A robot arm stands on a welded steel pedestal, and this part spreads its load onto a concrete floor. A square tube, 279.4 mm wide with 19 mm corner radii, is welded upright on it; the tube's axis is the datum. The arm can tilt the pedestal with 3 kN m in any direction. M16 wedge anchors are used on site, and spare places are wanted in case a drill meets reinforcement. Supply cables come down on the +x side and should rest on the part out to x = 760 mm. The free floor runs from x = -300 to 850 mm and 280 mm to either side. It is an indoor shop with oil mist, and 400 are needed a year.

The tilting load wants anchors far apart, and the cables want a long side toward +x. I make a plate 1,030 × 500 mm that runs from x = -255 to 775. Four 18 mm holes stand 940 × 430 mm apart near the corners, and four more are spares.

If one anchor took the whole sideways moment, it would pull 3,000 / 0.465 = 6.5 kN. The plate is stiffest at the anchors beside the tube, where that force acts about 111 mm from the tube's corner. A strip 100 mm wide and 25.4 mm thick then sees 6,450 × 111 / 10,750 = 67 MPa, well under the 225 MPa yield of S235 in this thickness. The thickness also helps the plate stay flat while the tube is welded on.

S235 welds easily and is cheap in this thickness. The outline is flame-cut with 5 mm corners, and the holes are drilled. Paint goes on after welding.

The model, in FreeCAD:

```python
"""Floor plate."""

import FreeCAD as App
import Part
from FreeCAD import Vector

CLEARANCE = {3: 3.4, 4: 4.5, 5: 5.5, 6: 6.6, 8: 9, 10: 11, 16: 18}


def corners(w, h):
    return [(w / 2, h / 2), (-w / 2, h / 2), (-w / 2, -h / 2), (w / 2, -h / 2)]


FLOOR_L, FLOOR_W, FLOOR_T, FLOOR_X = 1030, 500, 25.4, 260
ANCHORS = [(FLOOR_X + x, y) for x, y in corners(940, 430)]
SPARE_ANCHORS = [(735, 0), (485, -200), (485, 200), (220, 0)]


def panel(w, h, r, thickness, u=0, v=0):
    box = Part.makeBox(w, h, thickness, Vector(u - w / 2, v - h / 2, 0))
    return box.makeFillet(r, [e for e in box.Edges if e.BoundBox.ZLength > thickness / 2])


FLOOR_PLATE_CUTS = [
    Part.makeCylinder(CLEARANCE[16] / 2, FLOOR_T + 2, Vector(x, y, -1))
    for x, y in ANCHORS + SPARE_ANCHORS
]

result = panel(FLOOR_L, FLOOR_W, 5, FLOOR_T, FLOOR_X).cut(FLOOR_PLATE_CUTS)
Part.show(result)
```
